Two module ports lie one over the other in a sheet-metal shell. This piece divides them: roof of the lower, floor of the upper, and an air duct between. Sizes in mm: x rearward from the mouth, z up from the lower port's floor.

- Lower port's roof at z 8.8; upper port's floor at z 16.
- Shell walls 18.65 apart, 0.25 thick, able to spring outward. Slots 2.2 long at x 21.3 and 45.8, z 8.8 to 9.3 and 15.5 to 16.
- Lances on the walls support both plates from inside the duct at x 11.7.
- Module stop for the lower port: face at x 48, 10 wide, 1.4 down; 90 N from a module 8.4 to 8.6 high.
- A heat sink's foot, 12.9 wide, passes the lower plate from x 18.15 to 47.85 and moves vertically.
- Connector wall at x 60.2; its keys, 6.6 high, enter the duct.
- Air enters at the front, through holes of 6 at most.
- 200,000 a year.

A U on its side, open to the rear, gives both plates and the front face in one strip. It is half-hard stainless 304, 0.25 thick, from a progressive die.

The face has 28 holes of 2.1 × 1.1. They open 63 of 135 mm², or 47%, and leave webs of 0.3 or more for the punches.

The stop is a tab turned down behind the sink's window. The lowest module pushes 0.525 below the sheet's middle: 90 × 0.525 / 0.104 = 454 MPa, plus 36 MPa direct, against a yield of 760 MPa.

Eight tabs leave the die straight. The walls are sprung apart, the tabs enter their slots and are folded toward each other outside. If only two bear the 90 N, their shear is 90 MPa.

The plates are 18.69 wide, 0.04 more than the gap between the walls, so the folded tabs draw the walls tight on their edges.

The part in FreeCAD (millimetres):

```python
"""Separator.

z counts from the underside of the lower port's floor sheet, 0.25 below the brief's datum.
"""

import math

import FreeCAD as App
import Part
from FreeCAD import Vector

PORT_W, PORT_H, PORT_PITCH = 18.65, 8.8, 16
FLAP_TIP = 18.1
STOP_X, STOP_W, STOP_DROP = FLAP_TIP + 29.9, 10, 1.4  # module stop
BAY_END = STOP_X + 10.4
FACE_X = BAY_END + 1.8  # the connector's front wall stands back, to give its beams their length
T, BEND_R = 0.25, 0.25
GAP = 0.3
BEND = BEND_R + T / 2  # radius in the middle of the strip
HEIGHT = PORT_PITCH + PORT_H + 2 * T
MID_Z, FLOORS = HEIGHT / 2, (T, T + PORT_PITCH)
WINDOW_X, WINDOW_W = 18, 13.2  # under the sink
DECKS = (FLOORS[0] + PORT_H + T / 2, FLOORS[1] - T / 2)  # middle planes of its two plates
TABS_X = (21.3, 45.8)
TAB_W = 2
TAB_L = 1.6
SNUG = 0.02  # the walls are drawn tight on its edges, which shuts the seams
GRID, GRID_PITCH, GRID_HOLE = (7, 4), (2.5, 1.4), (2.1, 1.1)
SIDES = (-1, 1)
FRONT = Vector(-1, 0, 0)
DOWN = Vector(0, 0, -1)


def tab(width, lead, length, origin, along, normal):
    """A tab of cage strip that runs along a direction for lead, then turns toward the normal."""
    across = along.cross(normal)
    corner = origin - across * (width / 2)

    def point(x, y):
        return corner + along * x + normal * y

    def bend_middle(radius):
        reach = radius * math.sqrt(0.5)
        return point(lead - BEND + reach, BEND - reach)

    p1 = point(0, -T / 2)
    p2 = point(lead - BEND, -T / 2)
    p3 = point(lead + T / 2, BEND)
    p4 = point(lead + T / 2, length)
    p5 = point(lead - T / 2, length)
    p6 = point(lead - T / 2, BEND)
    p7 = point(lead - BEND, T / 2)
    p8 = point(0, T / 2)
    outline = Part.Wire([
        Part.LineSegment(p1, p2).toShape(),
        Part.Arc(p2, bend_middle(BEND_R + T), p3).toShape(),
        Part.LineSegment(p3, p4).toShape(),
        Part.LineSegment(p4, p5).toShape(),
        Part.LineSegment(p5, p6).toShape(),
        Part.Arc(p6, bend_middle(BEND_R), p7).toShape(),
        Part.LineSegment(p7, p8).toShape(),
        Part.LineSegment(p8, p1).toShape(),
    ])
    return Part.Face(outline).extrude(across * width)


def sink_window(body, z):
    """Opens a port's roof for a sink's pedestal, and turns the module stop down from its rear edge."""
    end = STOP_X + T / 2 + BEND + GAP
    window = Part.makeBox(end - WINDOW_X, WINDOW_W, T, Vector(WINDOW_X, -WINDOW_W / 2, z - T / 2))
    stop = tab(STOP_W, BEND + GAP, STOP_DROP + T / 2, Vector(end, 0, z), FRONT, DOWN)
    return body.cut(window).fuse(stop).removeSplitter()


def round_front_block(x, width, height, radius):
    """A block around MID_Z that starts at x, with its upper and lower front edges rounded."""
    block = Part.makeBox(FACE_X, width, height, Vector(x, -width / 2, MID_Z - height / 2))
    edges = [
        e for e in block.Edges
        if e.BoundBox.XMax < x + T / 2 and e.BoundBox.YLength > width / 2
    ]
    return block.makeFillet(radius, edges)


low, high = DECKS
width = PORT_W + 2 * SNUG
inside = round_front_block(T, width + 2, high - low - T, BEND_R)
separator = round_front_block(0, width, high - low + T, BEND_R + T).cut(inside)

hole_w, hole_h = GRID_HOLE
hole = Part.makeBox(T, hole_w, hole_h, Vector(0, -hole_w / 2, MID_Z - hole_h / 2))
hole = hole.makeFillet(T, [e for e in hole.Edges if e.BoundBox.XLength > T / 2])
holes = []
for i in range(GRID[0]):
    for j in range(GRID[1]):
        y = (i - (GRID[0] - 1) / 2) * GRID_PITCH[0]
        z = (j - (GRID[1] - 1) / 2) * GRID_PITCH[1]
        holes.append(hole.translated(Vector(0, y, z)))
separator = sink_window(separator.cut(Part.makeCompound(holes)), low)

# The walls are sprung apart for the straight tabs, which are then folded toward each other
for x in TABS_X:
    for s in SIDES:
        for level, deck in zip(SIDES, DECKS):
            origin = Vector(x, s * (PORT_W / 2 - GAP), deck)
            side_tab = tab(TAB_W, GAP + BEND, TAB_L, origin, Vector(0, s, 0), Vector(0, 0, -level))
            separator = separator.fuse(side_tab).removeSplitter()

result = separator
Part.show(result)
```
